The electronics of a luggage robot lie in a shallow bay under a thin sheet lid. Someone will lean on that lid, or drop a case on it. Six supports between the boards are to catch it.

- Datum: the bay's floor, aluminium sheet 3.04 mm thick. Lid's underside: 27.75 mm above it.
- The lid must close on its own gaskets, so a support may not push it up.
- Fixed from below by one M4 x 10 screw; nothing may pass through the lid.
- Load: 500 N on one support.
- The flange of the nearest case lies 7 mm from a support's axis.
- Dry; vibration from driving.
- 300 a year.

At 27.55 mm the pillar ends 0.2 mm short of the lid. The gaskets close undisturbed, and the lid lands on the pillar only when it is loaded.

It is 10 mm bar of 6061-T6, tapped at the foot and parted off. That diameter leaves 2 mm to the nearest flange and gives the thin lid a broad, flat rest. The weakest section is the ring round the M4 thread: with the 0.4 mm chamfer it has 54 mm², so 500 N gives 9 MPa.

The screw reaches 7 mm into the pillar through the bay's floor. The thread is 10 deep, so the screw clamps before it bottoms. It goes in with medium thread locker, as driving would shake it loose. The top stays closed and plain.

The part in FreeCAD (millimetres):

```python
"""Lid pillar. Keeps a loaded lid off the boards and the fuses."""

import FreeCAD as App
import Part
from FreeCAD import Vector

SKIN_T = 1.21
BAND_D = 35
DECK_Z = 145
LEDGE_T = 3
REBATE = SKIN_T
PAN_T = 3.04
PAN_Z = DECK_Z + REBATE + LEDGE_T
BAY_Z = PAN_Z + PAN_T
LID_Z = DECK_Z + BAND_D
PILLAR_D = 10
PILLAR_TAP = 10
PILLAR_L = LID_Z - BAY_Z - 0.2
PITCH = {2: 0.4, 3: 0.5, 4: 0.7, 5: 0.8, 6: 1, 8: 1.25}
UP = Vector(0, 0, 1)


def bores(points, along, d, depth):
    """Round holes of that depth, from each point along a direction."""
    return [Part.makeCylinder(d / 2, depth, p, along) for p in points]


def tap_drill(size):
    return round(size - PITCH[size] + 0.001, 1)


def blind_threads(points, along, size, depth):
    """Tapped to that depth; the core hole runs two pitches on."""
    return bores(points, along, size, depth) + bores(points, along, tap_drill(size), depth + 2 * PITCH[size])


part = Part.makeCylinder(PILLAR_D / 2, PILLAR_L)
part = part.makeChamfer(0.4, [e for e in part.Edges if e.CenterOfMass.z < 0.01])
part = part.cut(blind_threads([Vector(0, 0, 0)], UP, 4, PILLAR_TAP))

result = part
Part.show(result)
```
